Inside an aluminium hull tube of 112 mm bore, this part draws a mast's post straight down onto its seal with 1.2 kN. The post is 13 mm thick and comes in through the top of the tube; 50.1 mm from the tube's axis it has a 9 mm waist, 3 mm high, above a 45 degree cone that widens downward, and it ends 45 mm from the axis. The fitter reaches it only with a long straight key along the tube, from mouths up to 370 mm away, the air inside is dry, and 60 are needed a year.

A nut under the post would need a spanner turned across the tube, which a long straight key cannot replace. The key can only come along the tube, so two opposed M5 cone-point screws lie fore and aft and press on the post's cone, which turns their push into a downward pull.

The saddle is a block 33 x 20 x 10 mm, sawn from flat bar, with a milled slot for the post. It bears on the round bore with its two long upper edges, which puts its screws at the height of the waist.

The slot is 13.2 mm wide and lets the block float 2 mm each way. Only one screw has to be turned in place: the block shifts until both points press alike, so the post is not bent sideways. About 8 mm of metal at each end takes the M5 threads. The two strips beside the slot, 3.4 x 10 mm each, hold the ends together; a screw force of 800 N stretches them with only 12 MPa.

CAD program (CadQuery, mm):

```python
"""Mast saddle, drawn about its own middle, which lies 50.1 mm above the tube's axis; x runs aft and z up.
Its aft screw takes 0.8 N m, which draws the post down with 1.2 kN."""

import cadquery as cq

STEM_D = 13
SADDLE_W, SADDLE_H, SADDLE_WALL, SADDLE_FLOAT = 20, 10, 8, 2  # a saddle floats that far each way along its slot


def saddle_length(post):
    return post + 2 * (SADDLE_FLOAT + SADDLE_WALL)


post = STEM_D

result = (
    cq.Workplane("XY")
    .box(saddle_length(post), SADDLE_W, SADDLE_H)
    .faces(">Z")
    .workplane()
    .slot2D(2 * SADDLE_FLOAT + post + 0.2, post + 0.2)
    .cutThruAll()
    .faces(">X")
    .workplane(origin=(0, 0, 0))
    .hole(2 * 2.5)
)
```
